The shears' battery pack rides on the floor of an open bay and needs something to hold it down. It must come out with a hex key when the pack is changed.

The pack is 110 mm wide, 48 mm high and 180 mm long, with its top edges chamfered 2 mm. Across its top run two ribs, 2 mm high and 31 mm apart on their inner sides, midway along its length. The floor has two M5 rivet nuts, set flush, on the line through the pack's middle, 72 mm to each side of it. The pack weighs 1.8 kg; reckon with three times its weight in any direction. Rain gets in. Stay under 60 mm above the floor, because cables pass over. We need one a robot, 20 a year.

A hat-shaped strap over the pack does the job in one piece: two feet, two sides and a top, folded from 2 mm sheet. The load is only 1.8 x 9.81 x 3 = 53 N, shared by two screws.

It is 30 mm wide, so it drops between the pack's ribs with 0.5 mm on each side, and they stop the pack from sliding lengthwise. Inside it measures 110.6 x 48 mm: 0.3 mm of play at each side, and contact on top. The top of the strap stands 50 mm above the floor.

The feet have 5.5 mm holes 144 mm apart, far enough from the bends for the screw heads to lie flat. Aluminium 5052 folds at a 2 mm inside radius without cracking and stands the rain bare. The blank is laser-cut, folded four times and tumbled to take off the sharp edges.

The model, in FreeCAD:

```python
"""Pack strap."""

import math

import FreeCAD as App
import Part
from FreeCAD import Vector

BOTH = (-1, 1)
CLEAR = {3: 3.4, 4: 4.5, 5: 5.5, 6: 6.6, 8: 9, 10: 10.5, 12: 13.5}
SHEET, SHEET_R = 2, 2
PACK = (180, 110, 48)
PACK_SCREW = 72


def outline(corners, x):
    """A face at x through (y, z) or (y, z, corner radius), with square corners."""
    points = [Vector(x, c[0], c[1]) for c in corners]
    bends = []
    for k, corner in enumerate(corners):
        point = points[k]
        radius = corner[2] if len(corner) > 2 else 0
        before = (points[k - 1] - point).normalize()
        after = (points[(k + 1) % len(points)] - point).normalize()
        middle = point + (before + after) * (radius * (1 - math.sqrt(0.5)))
        bends.append((radius, point + before * radius, middle, point + after * radius))
    edges = []
    for k, (radius, start, middle, stop) in enumerate(bends):
        edges.append(Part.LineSegment(bends[k - 1][3], start).toShape())
        if radius:
            edges.append(Part.Arc(start, middle, stop).toShape())
    return Part.Face(Part.Wire(edges))


side, end, top = PACK[1] / 2 + 0.3, PACK_SCREW + 9, PACK[2]
outer, outer_r = side + SHEET, SHEET_R + SHEET

profile = outline([
    (-end, 0),
    (-side, 0, outer_r),
    (-side, top, SHEET_R),
    (side, top, SHEET_R),
    (side, 0, outer_r),
    (end, 0),
    (end, SHEET),
    (outer, SHEET, SHEET_R),
    (outer, top + SHEET, outer_r),
    (-outer, top + SHEET, outer_r),
    (-outer, SHEET, SHEET_R),
    (-end, SHEET),
], -15)
part = profile.extrude(Vector(30, 0, 0))

for s in BOTH:
    part = part.cut(Part.makeCylinder(CLEAR[5] / 2, SHEET, Vector(0, s * PACK_SCREW, 0)))

result = part
Part.show(result)
```
